Every weather balloon is filled through a small nozzle that flies away with it. Ten stations hold 120 and use some 7,000 a year, at well under one euro each.

Heights are from the top of the conical seat it stands in.
- Above: a balloon neck for a 30 mm spigot, held by a clamp 8 mm high from z = 28. The sonde, 150 g, hangs on a string tied round the nozzle at z = 10.
- Seat: a shallow dish, 38 mm at the top and 32 mm at z = -0.5; under it a 6° cone, 30.5 mm at z = -1.5; throat 23.9 mm at z = -33; then a bell mouth that opens to 34 mm at z = -45.
- A 6 mm thick fork with a 15 mm slot holds the nozzle at z = -81 against 15 N of lift and 295 N from below.
- A gas socket comes up to z = -90, floor at z = -135. Its O-ring, 19.3 mm inside, seals at z = -104. The socket is drawn down again with up to 250 N.
- A duckbill valve, rim 15.8 x 3 mm, goes in from below with a push-in ring.
- Nothing may catch as it rises.
- Frost to -60 °C aloft.

Seven thousand a year under a euro means injection moulding. PP is cheap and light, though brittle in deep frost. The piece weighs some 22 g.

From the top: a 30 mm neck with a bead at z = 40 to 43 that keeps the clamped balloon on; a 38 mm collar that rests on the seat; a cone down to a 14 mm waist, 10 mm high, for the fork; and a foot about 20 mm across. The fork bears on the foot, so the socket's push goes straight into it and not through the waist. The waist carries the 15 N of lift and, as the socket goes down, the drag of its O-ring, which the collar passes to the seat. If the ring has frozen to the foot, that is up to 250 N: 3.8 MPa on 66 mm², where PP bears some 30.

Walls are 0.8 to 2.5 mm thick. The valve sits against a shoulder in a 15.2 mm bore.

Foot and lower bore have 0.6° of draft, the neck's bore 1°. One slide cores the neck; the other cores the tip and forms the foot, so no parting line crosses the O-ring's land, which is 19.9 mm across.

CAD program (build123d, mm):

```python
"""Nozzle. A throw-away of 22 g, which flies with the balloon; it is moulded, as each station uses some 700 a year."""

import math
from build123d import *

STEM_D = 20
STEM_L = 125
GROOVE_D = 14
GROOVE_Z = (-81, -71)
NECK_D = 30
SEAT_FLANGE = (64, 5)


def tan(angle):
    return math.tan(math.radians(angle))


def polygon(points, radius=0):
    with BuildSketch() as shape:
        area = sum(a[0] * b[1] - a[1] * b[0] for a, b in zip(points, [*points[1:], points[0]]))
        Polygon(*(points if area > 0 else points[::-1]), align=None)
        if radius:
            fillet(shape.vertices(), radius)
    return shape.sketch


def turned(profile):
    """A half section, (radius, z), revolved about z."""
    with BuildPart() as piece:
        revolve(Plane.XZ * polygon(profile), Axis.Z)
    return piece.part


NECK_TOP = 55
NOZZLE_TIP = -STEM_L - SEAT_FLANGE[1]
NOZZLE_FLANGE = (4, 1.6, 0.7)
VALVE_Z = -88.5
DRAFT = 0.6
WAIST_Z = [z - SEAT_FLANGE[1] for z in GROOVE_Z]
FOOT_TOP = WAIST_Z[0] - 3
BEAD_Z, BARB, VALVE_R = 40, 0.8, 7.6  # a bead keeps the clamped neck on; the valve goes in from the tip, against a shoulder


def nozzle_lines():
    """The outer and the inner line of its section, from the tip up; its flange's rim stands on z = 0. A cone runs down to the fork's waist, and the seat's bell mouth leads the wider foot in, so nothing on it can catch under the seat."""
    stem, waist, neck, (low, high), (wide, rim, slope) = STEM_D / 2, GROOVE_D / 2, NECK_D / 2, WAIST_Z, NOZZLE_FLANGE
    drafted = lambda r, z0, z, angle: (r + abs(z - z0) * tan(angle), z)
    outer = [(stem - 1.2, NOZZLE_TIP), drafted(stem + 0.1, FOOT_TOP, NOZZLE_TIP + 4, -DRAFT), (stem + 0.1, FOOT_TOP), (stem - 1.2, low - 0.3), (waist, low), (waist, high),
             (neck, -slope), (neck + wide, 0), (neck + wide, rim), (neck, rim + slope), (neck, BEAD_Z), (neck + BARB, BEAD_Z + 1), (neck + BARB, BEAD_Z + 3), (neck - 0.3, NECK_TOP)]
    inner = [drafted(VALVE_R, VALVE_Z, NOZZLE_TIP, DRAFT), (VALVE_R, VALVE_Z), drafted(waist - 1.8, high, VALVE_Z, DRAFT), (waist - 1.8, high), (neck - 2.1, 0), drafted(neck - 2.1, 0, NECK_TOP, 1)]
    return outer, inner


outer, inner = nozzle_lines()

result = turned([*outer, *inner[::-1]])
```
